The robot runs with closed hands, and the fingers need no motion. Design the left fist. It should look like a loosely closed human hand and bear a 1 kg prop at the knuckles. Datum: the wrist's shoulder, with the hand below it, y outward and the palm facing inward.

- Wrist: a 24 mm spigot, 22 mm long, with an M4 thread across it from the +y side, 12 mm below the shoulder.
- Palm: a rubber pad, 46 × 50 × 3 mm, is bonded on for grip, centred 56 mm below the shoulder and 7 mm behind the wrist's axis, away from the thumb.

A landing at 3 g turns the 1 kg into 30 N, about 98 mm below the shoulder. Weight at the end of a swinging arm costs torque, so keep it light. The hand must come off with one screw. Number needed: 20 a year.

Curled fingers and a thumb over a palm would need a mould with several slides. Printed PA12 makes the fist in one piece, painted white.

To save weight, the palm has a 64 × 68 × 23 mm hollow. The wrist's bore breaks into its top, so loose powder empties there. Under the pad the wall is 2.5 mm, and on the back of the hand about 3 to 5.5 mm, thinning to about 2 mm at the hollow's upper corners.

The bore is 24.5 mm wide and 23 mm deep, so the fist seats on the wrist's shoulder. The prop's 30 N acts 87 mm below the spigot's middle, which gives 2.6 Nm. Spread along 22 mm of spigot, that presses the nylon with about 1.4 MPa. One M4 screw, its head sunk in the back of the hand but for the last 0.6 mm, keeps the fist from turning or pulling off.

A recess 1 mm larger than the pad locates it. Grooves 1.2 mm wide mark the finger joints.

The part in build123d (millimetres):

```python
"""Fist left. The origin is on the elbow's axis, 322 mm above the wrist's shoulder; x forward, y outward, z up."""

import math
from dataclasses import dataclass
from build123d import *

X, Y, Z = Vector(1, 0, 0), Vector(0, 1, 0), Vector(0, 0, 1)


def at(origin, z=Z, x=None):
    """A place with its axis along z."""
    return Plane(origin=origin, x_dir=x, z_dir=z).location


def polar(radius, angle):
    return radius * math.cos(math.radians(angle)), radius * math.sin(math.radians(angle))


@dataclass(eq=False)
class Screws:
    """A set of like screws. Places lie on the joint face and point to the head; grip is what lies under the head."""
    d: float
    length: float
    grip: float
    places: list
    sunk: float = 0
    standard: str = "ISO4762"


FOREARM = 300
LEFT, RIGHT = 1, -1
LEAD = 0.5
CLEARANCE = {2.5: 2.9, 3: 3.4, 4: 4.5, 5: 5.5, 6: 6.6, 8: 8.4}
COUNTERBORE = {3: 6.2, 4: 8, 5: 9.5, 6: 11}
WRIST = (44, 22)
WRIST_SPIGOT = (24, 22)
PALM_TOP = FOREARM + WRIST[1]
HAND_SCREW = Screws(4, 8, 2.5, [at((0, WRIST_SPIGOT[0] / 2, -PALM_TOP - 12), Y)], 12)
PALM_ROWS = [(PALM_TOP, -24, 24, -17, 17, 2.6), (338, -33, 33, -17, 18, 3.2), (362, -38, 38, -16, 18, 4), (400, -39, 39, -15, 17, 4.5), (418, -38, 38, -12, 14, 4.5)]
FINGER_PATH, FINGER_PITCH, FINGER = [(3, -420), (-12, -450), (-38, -443), (-42, -418)], 19, (17, 8.5)  # the fingers are fixed
KNUCKLE_SEAM = (1.2, 1)  # a groove round each finger at every joint: width, depth
THUMB_PATH, THUMB_X = [(-8, -350), (-34, -372), (-38, -398)], 36
PALM_PAD, PALM_FACE = (-7, -378, 46, 50, 3), -13
PALM_HOLLOW = (0, -377, 64, 68, 14), -10.5, 12.5  # it empties through the wrist's bore


def rounded(corners):
    """A face from corners (u, v, radius)."""
    points, edges, ends = [Vector(u, v) for u, v, _ in corners], [], []
    for k, (point, (_, _, radius)) in enumerate(zip(points, corners)):
        back, on = (points[k - 1] - point).normalized(), (points[(k + 1) % len(points)] - point).normalized()
        half = math.radians(back.get_angle(on)) / 2
        ends.append((point + back * (radius / math.tan(half)), point + on * (radius / math.tan(half))))
        if radius:
            crown = point + (back + on).normalized() * (radius / math.sin(half) - radius)
            edges.append(Edge.make_three_point_arc(ends[-1][0], crown, ends[-1][1]))
    edges += [Edge.make_line(ends[k - 1][1], ends[k][0]) for k in range(len(ends)) if (ends[k - 1][1] - ends[k][0]).length > 1e-6]
    return Face(Wire(edges))


def belt(circles):
    """The face inside a belt laid anticlockwise round circles (u, v, radius); it passes inside those with a negative radius."""
    spans = []
    for (u, v, r), (u2, v2, r2) in zip(circles, circles[1:] + circles[:1]):
        angle = math.degrees(math.atan2(v2 - v, u2 - u) - math.acos((r - r2) / math.hypot(u2 - u, v2 - v)))
        spans.append((Vector(u, v) + polar(r, angle), Vector(u2, v2) + polar(r2, angle), angle))
    edges = []
    for k, (u, v, r) in enumerate(circles):
        sweep = (spans[k][2] - spans[k - 1][2]) % 360 - (360 if r < 0 else 0)
        if r:
            edges.append(Edge.make_three_point_arc(spans[k - 1][1], Vector(u, v) + polar(r, spans[k - 1][2] + sweep / 2), spans[k][0]))
        edges.append(Edge.make_line(*spans[k][:2]))
    return Face(Wire(edges))


def span(u0, u1, v0, v1, radius=0):
    return rounded([(u0, v0, radius), (u1, v0, radius), (u1, v1, radius), (u0, v1, radius)])


def window(u, v, wide, high, radius=6):
    return span(u - wide / 2, u + wide / 2, v - high / 2, v + high / 2, min(radius, wide / 2, high / 2))


def pad(axis, face, start, end, mode=Mode.ADD):
    """Extrudes a sketch between two stations of an axis. Sketches are (y, z) along x, (x, z) along y and (x, y) along z."""
    plane, way = {"x": (Plane.YZ, X), "y": (Plane.XZ, Y), "z": (Plane.XY, Z)}[axis]
    extrude(face.moved(Pos(way * min(start, end)) * plane.location), abs(end - start), dir=way, mode=mode)


def pocket(axis, face, start, end):
    pad(axis, face, start, end, Mode.SUBTRACT)


def plug(places, d, start, end, mode=Mode.ADD):
    """A cylinder between two stations of each place's axis."""
    with Locations(*[p * Pos(0, 0, (start + end) / 2) for p in places]):
        Cylinder(d / 2, abs(end - start), mode=mode)


def holes(places, d, start, end):
    plug(places, d, start, end, Mode.SUBTRACT)


def bore(place, d, depth):
    """A seat sunk from a face, with its lead-in."""
    holes([place], d, -depth, 0)
    with Locations(place * Pos(0, 0, -LEAD / 2)):
        Cone(d / 2, d / 2 + LEAD, LEAD, mode=Mode.SUBTRACT)


def clearance_holes(screws, frames=(Pos(),)):
    places = [f * p for f in frames for p in screws.places]
    holes(places, CLEARANCE[screws.d], 0, screws.grip)
    if screws.sunk:
        holes(places, COUNTERBORE[screws.d], screws.grip, screws.grip + screws.sunk)


def handed(side):
    if side == RIGHT:
        mirror(about=Plane.XZ, mode=Mode.REPLACE)


def oval(station, u0, u1, v0, v1, fullness, along):
    """A section between an ellipse (fullness 2) and a rectangle, across x or at a distance down the limb."""
    points = []
    for k in range(24):
        c, s = polar(1, 15 * k + 7.5)
        reach = (abs(c) ** fullness + abs(s) ** fullness) ** (-1 / fullness)
        u, v = (u0 + u1 + (u1 - u0) * c * reach) / 2, (v0 + v1 + (v1 - v0) * s * reach) / 2
        points.append((station, u, v) if along == "x" else (u, v, -station))
    return Wire([Edge.make_spline([Vector(p) for p in points], periodic=True, parameters=list(range(25)))])


def evened(rows, count=14):
    """Rows at even steps, on curves that pass through the given ones and never overshoot them."""
    steps = [math.hypot(b[0] - a[0], max(abs(v - u) for u, v in zip(a[1:5], b[1:5]))) for a, b in zip(rows, rows[1:])]
    rates = [[(v - u) / h for u, v in zip(a, b)] for a, b, h in zip(rows, rows[1:], steps)]
    slopes = [rates[0], *([2 * p * q / (p + q) if p * q > 0 else 0 for p, q in zip(a, b)] for a, b in zip(rates, rates[1:])), rates[-1]]
    out = []
    for i in range(count):
        s, k = i * sum(steps) / (count - 1), 0
        while k < len(steps) - 1 and s > steps[k]:
            s, k = s - steps[k], k + 1
        t, h = s / steps[k], steps[k]
        out.append([(1 + 2 * t) * (1 - t) ** 2 * a + t * (1 - t) ** 2 * h * p + t * t * (3 - 2 * t) * b + t * t * (t - 1) * h * q
                    for a, b, p, q in zip(rows[k], rows[k + 1], slopes[k], slopes[k + 1])])
    return out


def sculpted(rows, along="x", wall=0, ends=(0, 0)):
    """A smooth solid through rows. With a wall it is the room inside, its two end stations moved by ends."""
    inner = []
    for k, row in enumerate(rows):
        a, b = rows[max(k - 1, 0)], rows[min(k + 1, len(rows) - 1)]
        sizes = [row[i] + wall * math.hypot(1, (b[i] - a[i]) / (b[0] - a[0])) * (1 if i % 2 else -1) for i in range(1, 5)]
        inner.append((row[0] + ends[0] * (k == 0) + ends[1] * (k == len(rows) - 1), *sizes, row[5]))
    return Solid.make_loft([oval(*row, along) for row in evened(inner)])


def phalanx(start, end, x, wide, radius):
    (seam, deep), along = KNUCKLE_SEAM, (Vector(0, *end) - Vector(0, *start)).normalized()
    with BuildPart() as bone:
        pad("x", belt([(*start, radius), (*end, radius - 0.6)]), x - wide / 2, x + wide / 2)
        fillet(bone.faces().filter_by(Axis.X).edges(), 4)
        groove = window(0, 0, 2 * wide, 4 * radius, 0) - window(0, 0, wide - 2 * deep, 2 * (radius - deep), 4)
        extrude(groove.face().moved(at(Vector(x, *start) + along * (radius + seam), along, X)), seam, dir=along, mode=Mode.SUBTRACT)
    return bone.part


side = LEFT

wide, radius = FINGER
with BuildPart() as fist:
    add(sculpted(PALM_ROWS, "z"))
    for finger in range(4):
        for k, (start, end) in enumerate(zip(FINGER_PATH, FINGER_PATH[1:])):
            add(phalanx(start, end, (finger - 1.5) * FINGER_PITCH, wide - 1.5 * k, radius - 0.2 * k))
    for k, (start, end) in enumerate(zip(THUMB_PATH, THUMB_PATH[1:])):
        add(phalanx(start, end, THUMB_X - 6 + 6 * k, wide + 4 - 4 * k, radius + 3 - 2 * k))
    pocket("y", window(*PALM_PAD[:2], PALM_PAD[2] + 1, PALM_PAD[3] + 1), PALM_FACE - 6, PALM_FACE)
    pocket("y", window(*PALM_HOLLOW[0]), *PALM_HOLLOW[1:])
    bore(Pos(0, 0, -PALM_TOP), WRIST_SPIGOT[0] + 0.5, WRIST_SPIGOT[1] + 1)
    clearance_holes(HAND_SCREW)
    holes(HAND_SCREW.places, CLEARANCE[4], -2, 0)
    handed(side)

result = fist.part
```
